- Fixed axle on a robot's elbow, on which a levelling crank swings.
- Datum: the floor of a round seat in the arm, 90 mm across and 10 mm deep.
- Behind that floor, a reducer has nine M8 threads on a 72 mm circle, at 4, 30 and 56 degrees and again 120 and 240 degrees on. Their screws clamp this part and the arm together. An 8 mm dowel stands out of the floor at 90 degrees on the same circle.
- The crank brings two 6005 bearings, 25 x 47 x 12 mm, side by side from 21 to 45 mm above the floor. They must be held along the axis.
- The crank's cap carries a grease plug, 8 mm across, that reaches down to 47.5 mm.
- Worst load: 900 N across the axis, in a plane 13 mm below the floor.
- Greased, behind a cap. 300 a year.

The load acts 40 mm from the middle of the inner bearing, so the journal is bent: 900 N x 40 mm = 36 N m, or 23 MPa on 25 mm. That is low for 42CrMo4. I choose this steel because it hardens, and the bearing seats are then ground to a light press fit.

It is turned from bar in one piece. The 7 mm flange fills the 90 mm seat with 0.14 mm of play, which centres it. Nine 9 mm holes pass the reducer's screws, so no extra fixings are needed. An 8.2 mm hole clears the dowel, which locates other parts.

A 31 mm shoulder ends 21 mm up and stops the inner bearing on its inner ring. Above the outer one, at 45 mm, a groove takes a standard 25 mm circlip. The journal runs on to 48.2 mm to back that groove, and would meet the grease plug there, so its end has a 13 mm hollow, 5 mm deep.

The part in FreeCAD (millimetres):

```python
"""Crank stub."""

import math
import FreeCAD as App
import Part
from FreeCAD import Vector

LEAD = 0.5
WIDE_PLAY = 0.14
SEAT_GRIP = 0.012  # of a bearing's ring: k5 on a ground shaft, M6 in a bore
DRILL_POINT = 140
CLEARANCE = {3: 3.4, 4: 4.5, 5: 5.5, 6: 6.6, 8: 9, 10: 11}
ELBOW_DOWEL = (8, 24)
STUB_FLOOR = 68
J3_DOWEL_ANGLE = 270
CRANK_HUB_Y = (86, 116)
BOSS_LIP = 3
CRANK_BEARING = (25, 47, 12)
STUB_FLANGE, STUB_SHOULDER, STUB_END = (90, 7), 31, 3.2


def every(count, first=0):
    return tuple(first + 360 * k / count for k in range(count))


THREE_GROUPS = tuple(a + b for a in every(3, 30) for b in (-26, 0, 26))
OUTPUT_SCREWS = (8, 72, THREE_GROUPS)  # thread, circle, angles
Z = Vector(0, 0, 1)


def polar(radius, angle):
    return radius * math.cos(math.radians(angle)), radius * math.sin(math.radians(angle))


def ring(circle, angles, level=0):
    """Points on a circle about z."""
    return [Vector(*polar(circle / 2, a), level) for a in angles]


def step(d, z0, z1):
    """A length of one diameter."""
    return Part.makeCylinder(d / 2, z1 - z0, Vector(0, 0, z0))


STUB_SEAT = CRANK_HUB_Y[0] + BOSS_LIP - STUB_FLOOR
STUB_CLIP = STUB_SEAT + 2 * CRANK_BEARING[2]
STUB_TOP = STUB_CLIP + STUB_END
CIRCLIP = (23.9, 1.2, 1.3)  # DIN 471 25: groove, ring, groove's width

# flange, shoulder and bearing seat
flange = step(STUB_FLANGE[0] - WIDE_PLAY, 0, STUB_FLANGE[1])
flange = flange.makeChamfer(LEAD, [e for e in flange.Edges if isinstance(e.Curve, Part.Circle)])
shoulder = step(STUB_SHOULDER, STUB_FLANGE[1], STUB_SEAT)
seat = step(CRANK_BEARING[0] + SEAT_GRIP, STUB_SEAT, STUB_TOP)
seat = seat.makeChamfer(LEAD, [e for e in seat.Edges
                               if isinstance(e.Curve, Part.Circle) and e.CenterOfMass.z > STUB_TOP - 0.01])
stub = flange.multiFuse([shoulder, seat]).removeSplitter()

# circlip groove
groove = step(CRANK_BEARING[0] + 1, STUB_CLIP, STUB_CLIP + CIRCLIP[2])
groove = groove.cut(step(CIRCLIP[0], STUB_CLIP - 1, STUB_CLIP + CIRCLIP[2] + 1))

# carrier screws
depth = STUB_FLANGE[1] + 0.5
holes = [Part.makeCylinder(CLEARANCE[OUTPUT_SCREWS[0]] / 2, depth, p) for p in ring(*OUTPUT_SCREWS[1:])]

# dowel
holes += [Part.makeCylinder((ELBOW_DOWEL[0] + 0.2) / 2, depth, p)
          for p in ring(OUTPUT_SCREWS[1], (-J3_DOWEL_ANGLE,))]

# room for the grease plug
relief_d, relief_depth = 13, 5
tip = relief_d / 2 / math.tan(math.radians(DRILL_POINT / 2))
relief = Part.makeCylinder(relief_d / 2, relief_depth, Vector(0, 0, STUB_TOP - relief_depth))
relief = relief.fuse(Part.makeCone(0, relief_d / 2, tip, Vector(0, 0, STUB_TOP - relief_depth - tip), Z))

result = stub.cut([groove, *holes, relief]).removeSplitter()
Part.show(result)
```
